- Closes a walking robot's foot around its metal plate and backs the rim of the rubber sole. 200 a year; one shape serves left and right.
- Datum: ankle centre, toes toward −x, z up.
- Sole: its top face is at z −44. It runs from x −124 to 112, is ±44 at its widest, and tapers to about ±23 at the toe and ±22 at the heel.
- Foot plate: stands on the sole from x −110 to 102, top at z −33, but at z −39 ahead of x −60. It is ±42.5 wide at x −34, ±41 at x 51, ±20 at the toe and ±21 at the heel.
- Ankle bracket: rises from the plate between x −31 and 102, ±13 wide.
- The shin tilts above the foot; stay below z −26.
- The plate carries the body. This piece takes kicks against sills and furniture, indoors.

The piece is hollowed to fit a stepped plate and has a slot for the bracket. At 200 a year I print it in PA12 from powder, which needs no tool and survives kicks.

The outline follows the sole, so at toe and heel the rubber is backed to its edge. The sides rise 5 mm upright, then lean inward. The toe slopes down to a nose about 4 mm high, so that it slips under the low edges of furniture. It doesn't ride over sills: with the 4 mm sole, the nose meets them as an upright face about 8 mm high, so the robot must lift its foot over them. Ahead of the plate it is solid for almost 14 mm; above the plate's tip about 2.3 mm remain.

The pocket has 0.3 mm of play around the plate and sits directly on its top, which gives a face for glue. Over the thick part of the plate the roof is 4 to 5.6 mm, running out to nothing at the plate's heel end. The bracket's slot has 0.3 mm on each side.

Between toe and heel the sides are cut away in an arch up to z −33. There the plate's own edge stands out beyond the roof and takes the side knocks above the sole.

The model, in FreeCAD:

```python
"""Foot cover."""

import math
import FreeCAD as App
import Part
from FreeCAD import Vector

ANKLE_Z = 48


def outline(points):
    """A closed polygon in XY; a third number rounds that corner."""
    corners = []
    for i, (x, y, *radius) in enumerate(points):
        p = Vector(x, y, 0)
        if not radius:
            corners.append((p, None, p))
            continue
        before = points[i - 1]
        after = points[(i + 1) % len(points)]
        u = (Vector(before[0], before[1], 0) - p).normalize()
        v = (Vector(after[0], after[1], 0) - p).normalize()
        half = u.getAngle(v) / 2
        r = radius[0]
        reach = r / math.tan(half)
        middle = p + (u + v).normalize() * (r / math.sin(half) - r)
        corners.append((p + u * reach, middle, p + v * reach))
    edges = []
    for i, (start, middle, end) in enumerate(corners):
        if middle is not None:
            edges.append(Part.Arc(start, middle, end).toShape())
        edges.append(Part.LineSegment(end, corners[(i + 1) % len(corners)][0]).toShape())
    return Part.Wire(edges)


def pad(wire, z0, z1):
    """Extrudes an outline from z0 to z1."""
    return Part.Face(wire).translated(Vector(0, 0, z0)).extrude(Vector(0, 0, z1 - z0))


def across(wire, y0, y1):
    """Extrudes a side view from y0 to y1."""
    face = Part.Face(wire).rotated(Vector(0, 0, 0), Vector(1, 0, 0), 90)
    return face.translated(Vector(0, y0, 0)).extrude(Vector(0, y1 - y0, 0))


def between(x=(-999, 999), y=(-999, 999), z=(-999, 1999)):
    """The room between pairs of planes."""
    return Part.makeBox(x[1] - x[0], y[1] - y[0], z[1] - z[0], Vector(x[0], y[0], z[0]))


SOLE = 4
FOOT_PLATE_TOP = -33
FOOT_TOP = -29
POST = 13
SOLE_TOP = SOLE - ANKLE_Z
FOOT_PLAN = [(-124, 23, 6), (-94, 38, 30), (-54, 44, 60), (84, 41, 22), (112, 22, 12)]
ARCH, TOE_X, TOE_T = (-52, 57), (-110, -60), 5  # the plate is thin under the toes


def foot_outline(inset=0.0):
    half = [(x - math.copysign(inset, x), y - inset, r) for x, y, r in FOOT_PLAN]
    return outline([*half, *((x, -y, r) for x, y, r in reversed(half))])


def foot_plate_outline(gap=0.0):
    half = [(TOE_X[0] - gap, 20 + gap, 8), (ARCH[0] + 10 - gap, 36 + gap, 8), (ARCH[0] + 18 - gap, 42.5 + gap, 2),
            (ARCH[1] - 6 + gap, 41 + gap, 2), (ARCH[1] + gap, 33 + gap, 6), (102 + gap, 21 + gap, 8)]
    return outline([*half, *((x, -y, r) for x, y, r in reversed(half))])


sections = []
for z, inset in ((SOLE_TOP, 0), (SOLE_TOP + 5, 0), (FOOT_TOP + 3, 5)):
    sections.append(foot_outline(inset).translated(Vector(0, 0, z)))
cover = Part.makeLoft(sections, True, True)

profile = outline([(-130, SOLE_TOP - 1), (-130, SOLE_TOP + 3), (-68, FOOT_TOP + 2, 30), (-30, FOOT_TOP),
                   (95, FOOT_TOP, 10), (116, SOLE_TOP + 3), (116, SOLE_TOP - 1)])
cover = cover.common(across(profile, -50, 50))

room = foot_plate_outline(0.3)
cover = cover.cut(pad(room, SOLE_TOP - 1, SOLE_TOP + TOE_T + 0.2))
deep = pad(room, SOLE_TOP, FOOT_PLATE_TOP).common(between(x=(TOE_X[1] - 0.3, 120)))
cover = cover.cut(deep)

arch = outline([(ARCH[0], SOLE_TOP - 1), (ARCH[0] + 19, FOOT_PLATE_TOP, 6),
                (ARCH[1] - 7, FOOT_PLATE_TOP, 4), (ARCH[1], SOLE_TOP - 1)])
cover = cover.cut(across(arch, -50, 50))
cover = cover.cut(between((-31.4, 102.3), (-POST - 0.3, POST + 0.3), (SOLE_TOP, 0)))

result = cover.removeSplitter()
Part.show(result)
```
